Two channel-shaped handles of a crimping tool swing 89° against each other on this pin, one nested inside the other. From the middle plane, the inner cheeks lie at 4.45 to 6.45 mm and the outer ones at 6.65 to 8.65 mm on both sides, each with a reamed 6 mm hole, and a spring spacer 8.5 mm long with a 6.2 mm bore fills the centre. The handles push against each other with 11.4 kN at full squeeze, play must stay small because it shifts the tool's release point, and the pin has to come out for repair with hand tools; 20,000 a year, for damp sites.

The load crosses from inner to outer cheek on each side, so the pin is in double shear: 11.4 kN / (2 × 27.7 mm²) = 205 MPa at 5.94 mm diameter. The cheeks' centres are 2.2 mm apart, so each side also bends the pin with 5.7 kN × 2.2 mm = 12.5 N m, about 610 MPa. That calls for a hardened alloy steel, and 42CrMo4 also heads cold.

The shank is ground after hardening to leave 0.06 mm in the holes. A head 7 mm across and 2.3 mm high rests on the front cheek. Behind the rear cheek a rolled groove 5 mm in diameter takes a DIN 6799 clip. With 0.3 mm of end play the clip does not pinch the four cheeks together, and it can be pulled off at the bench.

The part in CadQuery (millimetres):

```python
"""Pivot pin."""

import cadquery as cq

PIN_BORE = 6
PIN_PLAY = 0.06  # of the pin in its reamed holes, on the diameter
END_PLAY = 0.3
GAP = 0.05
JAW_T = 8.5
SHEET = 2
SIDE_PLAY = 0.2
INSIDE = JAW_T / 2 + SIDE_PLAY
OUTSIDE = INSIDE + SHEET
STEP = SHEET + SIDE_PLAY
COVER_FACE = OUTSIDE + STEP
PIN_HEAD = (7, 2.3)
HEAD_CHAMFER = 0.5
PIN_CHAMFER = 0.4
PIN_CLIP = (5, 11, 0.7)
PIN_END = 1.8
PIVOT_PIN = (PIN_BORE, PIN_HEAD, COVER_FACE, PIN_CLIP)


def clipped_end(radius, face, clip):
    """The corners (r, z) of a pin's end, with the clip's groove behind a stack whose faces lie at plus and minus face."""
    top = -face - END_PLAY
    bottom = top - clip[2] - GAP
    end = bottom - PIN_END
    return [(radius, top), (clip[0] / 2, top), (clip[0] / 2, bottom), (radius, bottom),
            (radius, end + PIN_CHAMFER), (radius - PIN_CHAMFER, end), (0, end)]


def pin_head(radius, face, head):
    rim, top = head[0] / 2, face + head[1]
    return [(0, top), (rim - HEAD_CHAMFER, top), (rim, top - HEAD_CHAMFER), (rim, face), (radius, face)]


def pin(bore, head, face, clip):
    """A headed pin, about the middle of the stack that it goes through."""
    radius = (bore - PIN_PLAY) / 2
    return (
        cq.Workplane("XZ")
        .polyline(pin_head(radius, face, head) + clipped_end(radius, face, clip))
        .close()
        .revolve(360, (0, 0, 0), (0, 1, 0))
    )


result = pin(*PIVOT_PIN)
```
